- Seals a plastic lid on a robot joint's metal housing against dust and splashing water.
- Housing rim: a Ø150 cylinder cut by a plane at 18° to square, so the rim is an oval. It is 3.1 mm wide at its narrowest.
- Lid: has a rebate over the rim, 0.5 mm larger in radius than the housing. Its ledge, which presses on the seal, reaches about 2.3 mm inward from the rebate's wall.
- When the lid's five M3 screws are tight, it rests on posts and leaves 2 mm for the seal.
- The screws are tightened with only 0.4 N m, so the seal must close softly.
- The lid is opened for service and closed again with the same seal.
- 5 to 40 °C in the hall, warmer at the joint.
- 3,000 a year.

Light screws and a plastic lid rule out a hard seal. I use closed-cell EPDM foam, 3 mm thick, which the lid squeezes to 2 mm. A third of its thickness is enough to follow an uneven cast rim, and the posts keep it from being crushed further.

The rim lies in a plane, so the gasket can be flat and die cut from sheet. Its outline is the cylinder's true oval in that plane: 150 mm one way and 150 / cos 18° = 157.7 mm the other. A round ring would have to be stretched and would creep off the rim.

The band is 3.2 mm wide across the short way, about the rim's narrowest width, so it lies on nearly all of the metal there and hardly stands over. The lid's ledge is narrower and squeezes only about the outer 1.8 mm of the band: that is the width that seals. The rest stays uncrushed inside the lid and only makes the ring easier to cut and lay. The lid's rebate holds it in place from outside, so it needs no glue.

The part in build123d (millimetres):

```python
"""Large gasket."""

from math import cos, radians
from types import SimpleNamespace as Sizes
from build123d import *

BEARINGS = {6801: (12, 21, 5), 6803: (17, 26, 5), 6805: (25, 37, 7)}
BEARING_FLANGE = (1, 1.1)  # of the F series: beyond the ring, thick
RING_T = 0.8
RING_SUNK = 1
GASKET_T = 3
GASKET_W = 3.2
POST_LOW = 16
POST_BOARD = 8
PLATE_T = 3.04
BOARD_T = 1.6
GUIDE_T = 1.52
PLATE_TOP = POST_LOW + PLATE_T
BOARD_Z = PLATE_TOP + POST_BOARD
SUPPORT_Z = POST_LOW - BEARING_FLANGE[1]
STAR_Z = 3.6
STAR_T = 1.52
WASHER_T = 1.21
LINING_T = 0.5
CONE_FITTED = 0.4
PRELOAD_GAP = 1
DISC_Z = 8.4
DISC_H = 3.8
DISC_T = 0.8
BRAKE_STEM = 5
BRAKE_FLOOR = 0.9
GREASE_GAP = 0.8
GREASE_WEB = 1.2
GEAR_SPIGOT = 2
ARM_SET = dict(
    kit="Arm", bearing=6805, tube_bearing=6803, shaft_seat=28, collar=32, seal_d=42, shaft_bore=20, tube_d=19.05, tube_bore=14,
    clip=(1.2, 23.9, 3), tab=1.4, star_ring=17.5, brake_r=28.5, magnet_d=39, way_r=40, guide_r=16,
    cone_d=40, cone_bore=25.4, front_seal=(24, 32, 4), tube_bond=5)
HUB_WEB, HUB_LIP, CAM_H = 12, 1.5, 14


def joint_size(**given):
    """A joint stands on its output face at z = 0, with its lid toward +z and its port toward +x."""
    s = Sizes(**given)
    s.journal, s.bearing_d, s.bearing_w = BEARINGS[s.bearing]
    s.tube_seat = BEARINGS[s.tube_bearing][0]
    s.step_r = s.r - RING_SUNK - RING_T
    s.front_z = s.gear_z + GEAR_SPIGOT - s.bearing_w
    s.seal_z = s.front_z - PRELOAD_GAP - s.front_seal[2]
    s.nose_z = s.seal_z + 0.5
    s.tube_z = s.seal_z - s.tube_bond
    s.cam_z = s.gear_z + GEAR_SPIGOT + 1
    s.seat_z = s.gear_z + s.gear_h
    s.stack_z = s.seat_z + GREASE_GAP + GREASE_WEB + 1 + s.winding
    s.hub_z = s.stack_z - 2 - HUB_LIP
    s.wall_z = s.stack_z + s.stack + s.winding + 1
    s.floor = s.wall_z + s.bearing_w + 1.5
    s.lead_r = (s.stator_d / 2 - s.stator_rim + s.stator_bore / 2) / 2
    s.reader_r = s.magnet_d / 2 + 0.3
    s.lining_z = (s.floor + STAR_Z - LINING_T, s.floor + STAR_Z + STAR_T)
    s.washer_z = (s.lining_z[0] - WASHER_T, s.lining_z[1] + LINING_T)
    s.cone_z = s.washer_z[0] - CONE_FITTED - s.cone.t
    s.clip_z = s.washer_z[1] + WASHER_T
    s.bearing_clip_z = s.wall_z + s.bearing_w
    s.spacer_z = s.bearing_clip_z + s.clip[0]
    s.star_r = s.brake_r - BRAKE_STEM / 2 - 0.5
    s.brake_hole = s.floor - s.wall_z - BRAKE_FLOOR
    s.magnet_z = SUPPORT_Z + BEARINGS[s.tube_bearing][2]
    s.shaft_end = s.floor + DISC_Z + DISC_H - DISC_T
    s.key_z = (s.cam_z + CAM_H / 2, s.hub_z + HUB_WEB / 2)
    s.guide_z = BOARD_Z + BOARD_T + s.guide_post
    s.guide_top = s.floor + s.guide_z + GUIDE_T
    return s


LARGE = joint_size(
    name="Large", r=75, port_z=89.3, port_x=86.7, crotch=3, lip=4.3, flange=5, mouth=11, land=0.8,
    rim_z=141.5, slant=18, top=180.5, fall=8, vault=1, crown=(18, 8, 8), lean=3, posts=(0, 72, 144, 216, 288), post_r=64,
    bolt=6, bolt_length=16, bolt_r=66, keyhole=12.2, pilot_r=59, hub_r=53.5, groove_root=2, channel=(-20, 18),
    gear=32, gear_d=142, gear_z=12, gear_h=42, race_h=26, spline_d=110, gear_grams=(1130, 290, 1390, 290, 12),
    gear_bolt=5, gear_bolt_length=35, gear_bolt_r=66, out_count=12, out_r=48.75, out_length=16, out_seat=4,
    stator_d=115, stator_bore=87, stator_rim=2.8, stack=25, winding=6.5, rotor_bore=72, slots=24,
    motor="4.3 N m at 19 A, 48 V, 2500 rpm unloaded", motor_grams=(549, 370, 367), rated=281, peak=330, speed=120,
    cone=Sizes(t=0.8, free=1.8, newtons=445, grams=4.7), gear_pilot=83, o_ring=(85, 1.5), tie_at=-30, wires_at=-25,
    dowels=(36, 190), lead_notch=(-35, -55, 16), guide_post=16, lid_posts=(18, 15, 15, 15, 15), cord=3.3,
    plate_r=57, brake_at=108, lead_at=238, lead_way=10, bridge=(-38, 7), sink=(-38, 8), amps=19, gauge=12, loop=61,
    bulk_at=((-53, 26), (-40, 26), (-27, 31), (-33, 45), (-4, 57)),
    sockets=dict(J1=(44, -24, 90), J2=(28, 24, 0), J3=(45, -11, 90), J4=(33, 11, 0), J5=(-35, -11.5, 180), J6=(-15, 47, 0), J7=(-2, -21, 0), J8=(-2, -29, 0),
                 J9=(-17, -50, 0)),
    **ARM_SET)
s = LARGE

with BuildPart() as seal:
    with BuildSketch():
        for r, mode in ((s.r, Mode.ADD), (s.r - GASKET_W, Mode.SUBTRACT)):
            Ellipse(r / cos(radians(s.slant)), r, mode=mode)
    extrude(amount=GASKET_T)

result = seal.part
```
